This is the visible rear half of a low robot's base housing. Datum: floor level at the turning centre, y rearward.
- It continues the front half at y = 0: 450 wide at 30 up, sides leaning in 1.5°, roof a sphere of R1000 with its top at 181.5.
- The rear is an arc of R398 about y = -120, with R40 corners.
- It rests on a steel deck 150 up, with M4 threads at (±156, 30) and (±88, 132).
- A round lid, 360 across, lies in it with its top at 165 and hides the screws. Two of its clips, at x = ±55, hook under the edge of a 3 mm floor at y = 118.
- A column foot, 238 wide and reaching y = 99, passes through.
- The bumper's top edge is 94 up behind y = 200, slants to 43 at y = 172 and runs forward at 43.
- Wheels of 140, axle 70 up at y = 0, come out sideways. Their tyres lie 175 to 215 out from the middle and spring 8 up and down.
- The charging port is 100 wide, up to 133.
- 800 a year, indoors.

A double-curved shell at 800 a year suits injection moulding. PC-ABS stands knocks and takes paint, here silver.

The mould opens upward, so every opening in the side runs out at the lower edge: the wheel arch, the charging port and the step over the bumper. None needs a slide. The sides' 1.5° lean is also the draft. The wall is 3 mm throughout, and the roof meets the sides in an R8 shoulder.

The middle is sunk into a round well for the lid. Its floor lies on the deck from 150 to 153, so the four screws clamp plastic directly onto steel. The well's opening leaves 7 mm beside the column foot and 19 mm behind it, so the cover can be lifted and drawn off rearward with the column standing.

The arch is 142 wide, 1 mm more than the wheel on each side. The tyres spring inside the wall, not in the arch: 8 up they reach 148, 2 mm under the well's floor. Gaps of 0.5 mm to the bumper (0.7 mm along its slant) and to the centre line take up moulding scatter.

The model, in FreeCAD:

```python
"""Rear cover."""

import math
import FreeCAD as App
import Part
from FreeCAD import Vector

BASE_W, BASE_L = 450, 556
END_R, CORNER_R = 398, 40
END_CENTRE = END_R - BASE_L / 2
WALL, DRAFT, SEAM = 3, 1.5, 0.5
CROWN_R, CROWN_Z, SHOULDER_R = 1000, 181.5, 8
SKIRT_Z, REAR_BAND_Z = 43, 94
REAR_BAND_Y = (172, 200)  # foot and top of the slanted seam
ARCH_R, ARCH_Z = 71, 73  # a wheel comes out through its arch
PORT_W, PORT_Z = 100, (46.5, 133)
PANEL_R = 180
WELL_OPENING = (252, 236, 40)
COVER_SCREWS = [(s * x, y) for s in (-1, 1) for x, y in ((156, 30), (88, 132))]
FLOOR_Z = 15
FLOOR_T = 15
DECK_Z = FLOOR_Z + FLOOR_T
BRIDGE_Z = 142
BRIDGE_T = 8
WELL_Z = BRIDGE_Z + BRIDGE_T
CLEAR = {3: 3.4, 4: 4.5, 5: 5.5, 6: 6.6, 8: 9}


def plan(inset, z):
    """The base seen from above: straight sides between two arcs."""
    x = BASE_W / 2 - CORNER_R
    y = math.sqrt((END_R - CORNER_R) ** 2 - x ** 2) - END_CENTRE
    turn = math.atan2(y + END_CENTRE, x)
    r = CORNER_R - inset
    corner = [(x + r * math.cos(a), y + r * math.sin(a)) for a in (0, turn / 2, turn)]
    edges = []
    for s in (1, -1):
        right = [Vector(s * px, s * py, z) for px, py in corner]
        left = [Vector(-s * px, s * py, z) for px, py in corner]
        start = Vector(right[0].x, -right[0].y, z)
        end = Vector(0, s * (BASE_L / 2 - inset), z)
        edges += [
            Part.LineSegment(start, right[0]).toShape(),
            Part.Arc(right[0], right[1], right[2]).toShape(),
            Part.Arc(right[2], end, left[2]).toShape(),
            Part.Arc(left[2], left[1], left[0]).toShape(),
        ]
    return Part.Wire(edges)


def hull(inset):
    """The crowned body of the cover, with the well for the top panel."""
    top = CROWN_Z + 1
    lean = math.tan(math.radians(DRAFT))
    body = Part.makeLoft([plan(inset, DECK_Z), plan(inset + (top - DECK_Z) * lean, top)], True, True)
    crown = Part.makeSphere(CROWN_R - inset)
    crown.Placement = App.Placement(Vector(0, 0, CROWN_Z - CROWN_R), App.Rotation(Vector(0, 1, 0), 90))
    body = body.common(crown)
    shoulder = [f for f in body.Faces if isinstance(f.Surface, Part.Sphere)][0].Edges
    body = body.makeFillet(SHOULDER_R - inset, shoulder)

    floor = WELL_Z + WALL - inset
    r = PANEL_R + SEAM + inset
    return body.cut(Part.makeCone(r, r + (top - floor) * lean, top - floor, Vector(0, 0, floor)))


def band(grow=0):
    """The room of the black band at the rear."""
    (foot, top), z = REAR_BAND_Y, REAR_BAND_Z
    points = [(-1, 0), (BASE_L, 0), (BASE_L, z + grow), (top - grow, z + grow), (foot - grow, SKIRT_Z + grow), (-1, SKIRT_Z + grow)]
    wire = Part.makePolygon([Vector(-BASE_W, y, h) for y, h in points + points[:1]])
    return Part.Face(wire).extrude(Vector(2 * BASE_W, 0, 0))


def arch():
    a, b = Vector(-BASE_W, ARCH_R, ARCH_Z), Vector(-BASE_W, -ARCH_R, ARCH_Z)
    top = Part.Arc(a, Vector(-BASE_W, 0, ARCH_Z + ARCH_R), b).toShape()
    legs = Part.makePolygon([b, Vector(-BASE_W, -ARCH_R, 0), Vector(-BASE_W, ARCH_R, 0), a])
    return Part.Face(Part.Wire([top] + legs.Edges)).extrude(Vector(2 * BASE_W, 0, 0))


def charge_port():
    top, bottom = PORT_Z[1], REAR_BAND_Z - 5
    x = PORT_W / 2
    foot = x + (top - bottom) * math.tan(math.radians(0.7))
    points = [(-foot, bottom), (foot, bottom), (x, top), (-x, top), (-foot, bottom)]
    wire = Part.makePolygon([Vector(px, BASE_L / 2 - 15, pz) for px, pz in points])
    return Part.Face(wire).extrude(Vector(0, 30, 0))


def cover_openings():
    """The band, the wheel arch, the charge port, and the openings in the well."""
    w, h, r = WELL_OPENING
    height = CROWN_Z + 1 - BRIDGE_Z
    well = Part.makeBox(w, h, height, Vector(-w / 2, -h / 2, BRIDGE_Z))
    well = well.makeFillet(r, [e for e in well.Edges if e.BoundBox.ZLength > height / 2])
    screws = [Part.makeCylinder(CLEAR[4] / 2, height, Vector(x, y, BRIDGE_Z)) for x, y in COVER_SCREWS]
    return [band(SEAM), arch(), charge_port(), well] + screws


cover = hull(0).cut(hull(WALL))
cover = cover.common(Part.makeBox(2 * BASE_W, BASE_L, CROWN_Z + 1, Vector(-BASE_W, SEAM, 0)))
for opening in cover_openings():
    cover = cover.cut(opening)

result = cover
Part.show(result)
```
